- Connects a solar rack's earth wire to the rear end of each aluminium rail, and to one rafter.
- Wire: bare tinned copper, 16 mm², 5 mm across. It runs across the rail, is laid in from the rear after the lugs are fixed, and must stay uncut and whole if one lug is removed.
- Datum: axis of an M8 nut in the rail's channel, on the rail's top face. The channel is 22 mm wide at its mouth and 23 mm deep; the top face is 44 mm wide.
- The kit's bolt is M8 x 35, with a 2 mm spring washer and a 13 mm head.
- A toothed clip, 0.5 mm thick, lies between lug and rail. Its upper teeth, 1.7 mm across, are 17 mm from the datum along the rail and 16.5 mm across it.
- Room along the rail: 20 mm to the front, 25 mm to the rear.
- Current: none in service, 12 A a string in a fault.
- Rain and frost for 25 years; 18,000 a year.

A wire that must stay uncut can't be threaded through a hole, so the lug is open on its rear side. That shape is constant along the wire, so it is sawn in 40 mm slices from an extruded 6061-T6 profile, then drilled and tapped. An 8 micron tin coat keeps the copper off bare aluminium.

The wire passes a 6 mm mouth and drops behind a 3 mm lip. The lip is higher than the wire's centre, so the wire stays put until it is pinched.

An M6 screw through the 10 mm jaw does that. At 4 N m it pushes with 4 / (0.2 x 0.006) = 3.3 kN, 5.65 mm from the middle of the 4.7 mm neck that joins the jaw to the base. Bending gives 3,300 x 5.65 / (40 x 4.7² / 6) = 127 MPa, and the pull adds 18. The alloy yields at 240.

The foot runs from 19 mm in front of the bolt to 24 mm behind it, so it covers all the clip's upper teeth. Its base is 12.5 mm thick, which stops the kit's M8 x 35 bolt 3 mm short of the channel's floor.

The part in CadQuery (millimetres):

```python
"""Earthing lug. Lay-in lug: the earth wire passes uncut, and stays whole when one lug is taken off.
The origin is on the M8 bolt's axis at the foot's underside, which lies on the clip, 0.5 above the rail's top face; y points to the rail's rear end."""

import cadquery as cq

HOLE_M8 = 9
LUG_L, LUG_BASE, LUG_BACK, LUG_NEAR, LUG_FAR, LUG_H, LUG_JAW = 40, 12.5, 19, 9, 24, 23, 10
LUG_WIRE_Y, LUG_FLOOR, LUG_SEAT, LUG_LIP = 17, 4, 6.6, 3  # the wire is laid in from the side, over the lip, and drops into the seat
EARTH_WIRE_D = 5
LUG_SCREW_D = 6
PITCH = {6: 1, 8: 1.25, 10: 1.5, 12: 1.75}
COUNTERSINK = {6: 6.6, 8: 9}  # lead-in of a tapped hole, 90 degrees
LUG_WALL, LUG_RIM, LUG_ROOF = LUG_WIRE_Y - LUG_SEAT / 2, LUG_WIRE_Y + LUG_SEAT / 2, LUG_H - LUG_JAW
LUG_SECTION = [(-LUG_BACK, 0, 0.5), (LUG_FAR, 0, 0.5), (LUG_FAR, LUG_FLOOR + LUG_LIP, 1), (LUG_RIM, LUG_FLOOR + LUG_LIP, 0.4),
               (LUG_RIM, LUG_FLOOR, EARTH_WIRE_D / 2), (LUG_WALL, LUG_FLOOR, EARTH_WIRE_D / 2), (LUG_WALL, LUG_ROOF, 0.5), (LUG_FAR, LUG_ROOF, 1),
               (LUG_FAR, LUG_H, 1), (LUG_NEAR, LUG_H, 1), (LUG_NEAR, LUG_BASE, 1), (-LUG_BACK, LUG_BASE, 1)]


def profile(length, outline):
    """An extrusion that lies along x, centred on the origin, with its corners rounded."""
    body = cq.Workplane("YZ").polyline([c[:2] for c in outline]).close().extrude(length / 2, both=True)
    for u, v, radius in outline:
        body = body.edges(cq.selectors.NearestToPointSelector((0, u, v))).fillet(radius)
    return body


def tapped_hole(wp, d, depth):
    return wp.cskHole(d, COUNTERSINK[d], 90, depth)


lug = (
    profile(LUG_L, LUG_SECTION)
    .copyWorkplane(cq.Workplane("XY", origin=(0, 0, LUG_H)))
    .pushPoints([(0, 0)])
    .hole(HOLE_M8)
)
# tapped M6 through the jaw, for the screw that pinches the wire in its seat
lug = tapped_hole(lug.pushPoints([(0, LUG_WIRE_Y)]), LUG_SCREW_D, LUG_JAW + PITCH[LUG_SCREW_D])

result = lug
```
